- Shows through a window in a breaker's cover whether the closing spring is charged. It must fill the window when the spring is spent, and leave at least half of it clear when charged.
- Datum: top of the spring's lower seat, on the spring's axis; x right, y rearward, z up, in mm.
- The flag rides on this seat, under a spring of 42.5 outside diameter that presses with 1.1 to 3.58 kN. Seat and flag rise 28 during charging and rest at 27.6.
- A plunger, 16.8 (x) by 20 (y), passes up through the seat's middle.
- Window: 28 wide, 16 high, centred at x 16, z 90. The cover's inner face is at y -63.
- Collars of two push-buttons reach up to z 60.5 and leave only x -23 to -2 free between them. Another part of the cover begins at z 128.
- Indoors, 40 °C; 1,000 a year.

The seat already moves with the spring, so the flag is simply clamped under the coil and needs no linkage. It is one piece of 1.5 mm DC01 sheet, laser-cut, folded and painted white.

Its foot is a 42.5 mm disc, as wide as the spring. The 17 x 20.2 mm hole fits the plunger with 0.1 mm a side, which stops the flag from turning away from the window.

An arm 11 mm wide runs forward and then up through the 21 mm gap between the button collars. The face stands at y -61.5, 1.5 mm behind the cover.

The face is 50 x 36 mm, from z 63 to 99. Spent, it covers the window, which ends at z 98, and stays 2.5 mm above the collar. At full lift its top reaches z 127, 1 mm below the cover's next part. Charged, its lower edge rests at z 90.6, so 8.6 of the window's 16 mm are clear. The upper strip stays white.

The part in build123d (millimetres):

```python
"""Charge flag. Rides on the spring's seat, behind its window."""

import math
from build123d import *

NOSE = -78
FLAG_H = 320
PLATE = 4
CAM_SHAFT = (-12, 175)
SPRING_SEAT = 226
CLOSING_SPRING = (42.5, 7.5)


def polar(radius, angle, centre=(0, 0)):
    return (centre[0] + radius * math.cos(math.radians(angle)), centre[1] + radius * math.sin(math.radians(angle)))


def heading(start, end):
    return math.degrees(math.atan2(end[1] - start[1], end[0] - start[0]))


def rect(a0, a1, b0, b1, radius=0):
    with BuildSketch() as sketch:
        with Locations(((a0 + a1) / 2, (b0 + b1) / 2)):
            if radius:
                RectangleRounded(abs(a1 - a0), abs(b1 - b0), radius)
            else:
                Rectangle(abs(a1 - a0), abs(b1 - b0))
    return sketch.sketch


def pattern(shape, centres):
    with BuildSketch() as sketch:
        with Locations(*centres):
            add(shape)
    return sketch.sketch


def rects(wide, high, centres=((0, 0),), radius=0):
    return pattern(rect(-wide / 2, wide / 2, -high / 2, high / 2, radius), centres)


def discs(diameter, centres=((0, 0),)):
    with BuildSketch() as sketch:
        with Locations(*centres):
            Circle(diameter / 2)
    return sketch.sketch


def outline(*corners):
    """A polygon; a corner with a third number is rounded to that radius."""
    with BuildSketch() as sketch:
        Polygon(*[corner[:2] for corner in corners], align=None)
        for a, b, radius in (corner for corner in corners if len(corner) > 2):
            fillet(sketch.vertices().sort_by_distance((a, b, 0))[0], radius)
    return sketch.sketch


def bent(points, thick, radius=None):
    """The section of folded sheet: the points follow one face, and the metal lies to their left."""
    radius = radius or thick
    ways = [heading(a, b) for a, b in zip(points, points[1:])]
    face, back = [points[0]], [polar(thick, ways[0] + 90, points[0])]
    for point, before, after in zip(points[1:], ways, ways[1:]):
        turn = (after - before + 180) % 360 - 180
        face.append((*point, radius + thick * (turn > 0)))
        back.append((*polar(thick / math.cos(math.radians(turn / 2)), before + turn / 2 + 90, point), radius + thick * (turn < 0)))
    return outline(*face, points[-1], polar(thick, ways[-1] + 90, points[-1]), *reversed(back))


def pad(sketch, axis, start, end, draft=0, mode=Mode.ADD, rounded=0):
    """Extrudes a sketch along an axis; with draft it narrows toward the end, whose edges may be rounded."""
    plane = {"x": Plane.YZ.offset(start), "y": Plane.XZ.offset(-start), "z": Plane.XY.offset(start)}[axis]
    solid = extrude(sketch, abs(end - start), dir=(0, 0, 1), taper=draft, mode=Mode.PRIVATE)
    if rounded:
        solid = solid.fillet(rounded, solid.edges().group_by(Axis.Z)[-1])
    if (end < start) != (axis == "y"):
        solid = mirror(solid, Plane.XY, mode=Mode.PRIVATE)
    add(plane * solid, mode=mode)


def pocket(sketch, axis, start, end, draft=0, rounded=0):
    pad(sketch, axis, start, end, draft, Mode.SUBTRACT, rounded)


def plunger_way():
    return rects(17, 20.2)


front, low = NOSE + 4.5 - CAM_SHAFT[0], FLAG_H - 27 - SPRING_SEAT - PLATE
with BuildPart() as part:
    pad(discs(CLOSING_SPRING[0]), "z", 0, 1.5)
    pad(bent([(front, low + 36), (front, 0), (-10, 0)], 1.5), "x", -16, -5)
    pad(rect(-16, 34, low, low + 36), "y", front, front + 1.5)
    pocket(plunger_way(), "z", 0, 1.5)

result = part.part
```
